- Last wheel of a toy's flapping drive; it turns a crank web that moves two wings.
- Datum: shaft axis, and the front face of the frame's bearing, forward positive.
- Shaft: 1.8 mm steel, knurled, entering from behind; its tip reaches 4.2 mm.
- Driver: nylon pinion, 10 teeth, module 0.3, 20°, shifted out by 0.4 module, axis 9.6 mm away, teeth free from 1.6 to 3.6 mm. Ratio 5.4.
- Behind those teeth, from 0.4 to 1.4 mm, turns a wheel of 6.9 mm radius on the pinion's axis.
- Crank web: its 3 mm pin enters from the front, 3.2 mm off the axis, with a flat 1.1 mm from the pin's centre, facing the shaft. It must hold for life without glue.
- A rod sweeps past at 5.1 mm.
- Torque 12 N mm at stall; rods pull up to 8 N each, 15 rev/s, greased.
- 50,000 a year.

A ratio of 5.4 on ten teeth means 54, and the teeth are shifted inward by as much as the pinion's are shifted out, to keep the 9.6 mm centres. At stall a tooth carries only 12 / 8.1 = 1.5 N, so a 1 mm face is enough. Acetal runs well against the nylon pinion and moulds to size.

The rods load the gear harder than the teeth do. A solid cheek 3.2 mm thick therefore joins the hub to the crank pin, and the wheel's window on that side is left closed; the other four save mass. The shaft presses into a blind hole 4.1 mm deep, and its floor sets the end play.

The web's pin has a matching D-shaped hole, so torque goes straight from wheel to web. The flat leaves 1.2 mm of wall beside the shaft, where a round hole would leave 0.8. At the back a recess 0.5 mm deep takes the pin's hot-staked head, flush and clear of the wheel behind. The 3.4 mm hub passes that wheel with about 1 mm to spare.

The model, in FreeCAD:

```python
"""Crank gear. The shaft's axis is z, forward positive; the front face of the frame's bearing lies at z = -7.4, not at zero."""

import FreeCAD as App
import Part
from FreeCAD import Vector
from math import acos, atan2, cos, degrees, hypot, pi, radians, sin, sqrt, tan

END_PLAY = 0.1
PRESS = 0.04
STOUT_WALL = 0.8
MODULE, PRESSURE_ANGLE, BACKLASH = 0.3, 20, 0.03
PINION_TEETH = 9
OUTPUT_TEETH = 10
CRANK_TEETH = 54
SHIFT, OUTPUT_SHIFT, TIP_CUT = 0.45, 0.4, {PINION_TEETH: 0.12, OUTPUT_TEETH: 0.06}  # in modules
FACE = 1
LAYER_GAP = 0.4
SPOKES, SPOKE, WHEEL_RIM, WHEEL_HUB = 5, 1, 1.4, 4.2  # count and width; the rim is measured from the pitch circle
CRANK_SHAFT, CRANK_BEARING = (1.8, 13.3, 2.8), 9  # it runs greased in the frame's own bore, of this length
PIN_LEAD = 0.15
THROW = 3.2
ROD_THICK = 1
PLATE_U = -7.4
CRANK_HUB_D = 3.4
GATE_PAD, GATE_PAD_D, GATE_SINK = (-2.2, 0), 1.6, 0.5  # on the crank gear, sunk so that the gate's vestige clears the rod
KEY_D = 3
KEY_FLAT = 1.1
STAKE_D = 3.7
STAKE_HIGH = 0.5
WEB_THICK = 2.4

Z = Vector(0, 0, 1)


def polar(r, angle, about=(0, 0)):
    return Vector(about[0] + r * cos(radians(angle)), about[1] + r * sin(radians(angle)), 0)


def heading(a, b):
    return degrees(atan2(b[1] - a[1], b[0] - a[0]))


IDLER_U = PLATE_U + LAYER_GAP
CRANK_U = IDLER_U + FACE + LAYER_GAP
ROD_U = WEB_THICK / 2 + END_PLAY + ROD_THICK / 2
PIN_U = ROD_U + ROD_THICK / 2 + END_PLAY
BEARING_END = PLATE_U - CRANK_BEARING
SHAFT_U = BEARING_END - END_PLAY


def boss(centre, d, start, end):
    """A round boss or hole along z, of diameter d."""
    return Part.makeCylinder(d / 2, abs(end - start), Vector(*centre, start), Vector(0, 0, end - start))


def pin_hole(centre, d, mouth, floor):
    """A hole along z from mouth to floor, with a lead-in as deep as a pin's point."""
    lead = Part.makeCone(d / 2 + PIN_LEAD, d / 2, 2 * PIN_LEAD, Vector(*centre, mouth), Vector(0, 0, floor - mouth))
    return boss(centre, d, mouth, floor).fuse(lead)


def prism(face, start, end):
    """A face drawn at z = 0, extruded from start to end."""
    return face.translated(Z * start).extrude(Z * (end - start))


def link(a, da, b, db):
    """The outline round two circles."""
    turn = degrees(acos((da - db) / 2 / hypot(b[0] - a[0], b[1] - a[1])))
    way = heading(a, b)
    a1, a2, a3 = [polar(da / 2, way + t, a) for t in (turn, 180, -turn)]
    b1, b2, b3 = [polar(db / 2, way + t, b) for t in (-turn, 0, turn)]
    return Part.Face(Part.Wire([
        Part.Arc(a1, a2, a3).toShape(),
        Part.LineSegment(a3, b1).toShape(),
        Part.Arc(b1, b2, b3).toShape(),
        Part.LineSegment(b3, a1).toShape(),
    ]))


def toothed(count):
    """A spur gear's outline, with a tooth on +x."""
    shift, tip_cut = (OUTPUT_SHIFT if count in (OUTPUT_TEETH, CRANK_TEETH) else SHIFT) * (1 if count in TIP_CUT else -1), TIP_CUT.get(count, 0)
    pitch, angle = MODULE * count / 2, radians(PRESSURE_ANGLE)
    base, root, tip = pitch * cos(angle), pitch + MODULE * (shift - 1.25), pitch + MODULE * (1 + shift - tip_cut)
    involute = lambda r: tan(acos(base / r)) - acos(base / r)
    half = lambda r: degrees((MODULE * (pi / 2 + 2 * shift * tan(angle)) - BACKLASH) / (2 * pitch) + involute(pitch) - involute(r))
    run_out = root + 0.35 * MODULE  # below this the gap is rounded
    foot = max(base, run_out)
    radii = [foot + (tip - foot) * (k / 4) ** 1.5 for k in range(5)]
    flanks = {}
    for side in (1, -1):
        curve = Part.BSplineCurve()
        curve.interpolate([polar(r, side * half(r)) for r in radii])
        flanks[side] = [curve.toShape()]
        if foot > run_out:
            flanks[side].append(Part.LineSegment(polar(foot, side * half(foot)), polar(run_out, side * half(foot))).toShape())
    land = Part.LineSegment(polar(tip, -half(tip)), polar(tip, half(tip))).toShape()
    gap = Part.Arc(polar(run_out, half(foot)), polar(root, 180 / count), polar(run_out, 360 / count - half(foot))).toShape()
    tooth = flanks[-1][::-1] + [land] + flanks[1] + [gap]  # in order round the outline
    return Part.Face(Part.Wire([edge.rotated(Vector(), Z, k * 360 / count) for k in range(count) for edge in tooth]))


def windows(count):
    """The openings between a wheel's spokes, except the one on +x, which stays closed."""
    ring = boss((0, 0), MODULE * count - 2 * WHEEL_RIM, CRANK_U, CRANK_U + FACE)
    ring = ring.cut(boss((0, 0), WHEEL_HUB, CRANK_U, CRANK_U + FACE))
    spoke = Part.makeBox(MODULE * count, SPOKE, FACE, Vector(0, -SPOKE / 2, CRANK_U))
    for k in range(SPOKES):
        ring = ring.cut(spoke.rotated(Vector(), Z, 180 + k * 360 / SPOKES))
    openings = sorted(ring.Solids, key=lambda s: s.CenterOfMass.x)[:-1]
    return [s.makeFillet(SPOKE / 2, [e for e in s.Edges if e.BoundBox.ZLength > FACE / 2]) for s in openings]


def crank_key(d, more=0):
    """The section of the web's pin; its flat faces the shaft."""
    r, flat = (d + more) / 2, KEY_FLAT + more / 2
    y = sqrt(r ** 2 - flat ** 2)
    a, b = Vector(THROW - flat, -y, 0), Vector(THROW - flat, y, 0)
    return Part.Face(Part.Wire([
        Part.Arc(a, Vector(THROW + r, 0, 0), b).toShape(),
        Part.LineSegment(b, a).toShape(),
    ]))


def shaft_seat():
    """The crank gear's blind hole, on whose floor the shaft sets the crank's end play."""
    return pin_hole((0, 0), CRANK_SHAFT[0] - PRESS, PLATE_U + END_PLAY, SHAFT_U + CRANK_SHAFT[1])


p = prism(toothed(CRANK_TEETH), CRANK_U, CRANK_U + FACE)
for window in windows(CRANK_TEETH):
    p = p.cut(window)
hub = boss((0, 0), CRANK_HUB_D, CRANK_U, PLATE_U + END_PLAY)
cheek = prism(link((0, 0), CRANK_HUB_D, (THROW, 0), KEY_D + 2 * STOUT_WALL), CRANK_U, -PIN_U)  # from hub to crank pin
pad = prism(link((0, 0), GATE_PAD_D + 0.2, GATE_PAD, GATE_PAD_D), CRANK_U, -PIN_U - GATE_SINK)
p = p.fuse(hub).fuse(cheek).fuse(pad).removeSplitter()
p = p.cut(prism(crank_key(KEY_D, -PRESS), CRANK_U, -PIN_U))
p = p.cut(prism(crank_key(STAKE_D, -PRESS), CRANK_U, CRANK_U + STAKE_HIGH))  # the staked head lies flush, clear of the idler
p = p.cut(shaft_seat())

result = p.removeSplitter()
Part.show(result)
```
